This guard keeps slag and hands away from the pinion and guide blocks under a gantry's travelling foot; u runs outward from the inner face of the rail beam's cover, z up from the floor, y from the foot's middle. The foot's box has its top at z = 926 from u = 305 to 585, its sole plate reaches u = 590, end plates stand at y = +-742, and a leg rises through the top from u = 305 to 590 within y = +-200. Below, it passes a fixed apron at z = 600 that ends at u = 550, and a step at z = 600 from u = 580. On one of the two feet a 20 kg tool magazine stands on top at u = 425, y = -530, and a cable mast is welded to the outer side. Forty are needed a year.

One sheet can go over the top, down the outside and in underneath, so this is 3 mm S235 with three folds, 1,482 mm long to fit between the end plates, to which it is welded. They stand 1,484 mm apart, and a sheet as long as the whole gap would have no play to slide in; the welds close the 1 mm at each end. It is painted.

The top lies at z = 930, which puts its underside 1 mm over the foot's box. The sheet can therefore sink on to the box under the magazine instead of sagging. The outer side is at u = 605, its inside 12 mm clear of the sole plate, and gives the mast a flat face.

Below z = 700 the sheet slopes inward to u = 510, so it clears the step's edge by about 60 mm. A flat lip at z = 620 then runs in to u = 430. It passes 20 mm over the apron. The leg's opening is a notch from the inner edge, so that the cover can slide on from outside after the leg is welded. A play of 1 mm all along is too small for the weld: a 7 mm fillet along the outside of the leg's foot is still 6 mm wide at the sheet's underside, 5 mm past the edge of such a notch. The notch therefore reaches to y = +-210, but only from the inner edge to u = 570. That far the box beneath still closes the gap to within about 3 mm; its outer edge is rounded from u = 560, where the weld must end, and beyond u = 585 there is no box to stop the slag. From u = 570 outward the notch therefore ends at y = +-201, 1 mm from the leg.

The part in FreeCAD (millimetres):

```python
"""Foot cover."""

import FreeCAD as App
import Part
from FreeCAD import Vector

SOLE_HALF = 742
END_GAP = 1  # play at each end plate, which the weld closes
FOOT = [(430, 620), (510, 620), (605, 700), (605, 930), (305, 930)]  # the section of the cover round the sole plate
LEG_U = (70, 590)
BRIDGE_HALF = 200
WELD_NOTCH = (570, 210)  # as far out as this u, the notch reaches this y to pass the weld along the leg's foot
BEND_RADIUS = 1.5  # inside, times the thickness


def block(x0, x1, y0, y1, z0, z1):
    return Part.makeBox(x1 - x0, y1 - y0, z1 - z0, Vector(x0, y0, z0))


def folded(points, t, half):
    """A sheet of thickness t, folded along the points and reaching half each way in y; the metal lies to their left."""
    line, r = [Vector(x, -half, z) for x, z in points], BEND_RADIUS * t
    ways = [(b - a).normalize() for a, b in zip(line, line[1:])]
    sides = [Vector(-w.z, 0, w.x) for w in ways]
    other = [p + (m + n) * (t / (1 + m.dot(n))) for p, m, n in zip(line, [sides[0], *sides], [*sides, sides[-1]])]
    outline = line + other[::-1]
    sheet = Part.Face(Part.makePolygon(outline + [outline[0]])).extrude(Vector(0, 2 * half, 0))
    # every fold turns left, so the line runs round the outside of the bends
    for corners, radius in ((line[1:-1], r + t), (other[1:-1], r)):
        middles = [c + Vector(0, half, 0) for c in corners]
        edges = [e for e in sheet.Edges if any((e.CenterOfMass - m).Length < 0.01 for m in middles)]
        sheet = sheet.makeFillet(radius, edges)
    return sheet


cover = folded(FOOT, 3, SOLE_HALF - END_GAP)
cover = cover.cut(block(FOOT[-1][0], LEG_U[1] + 1, -BRIDGE_HALF - 1, BRIDGE_HALF + 1, FOOT[-1][1] - 3, FOOT[-1][1]))
cover = cover.cut(block(FOOT[-1][0], WELD_NOTCH[0], -WELD_NOTCH[1], WELD_NOTCH[1], FOOT[-1][1] - 3, FOOT[-1][1]))

result = cover.removeSplitter()
Part.show(result)
```
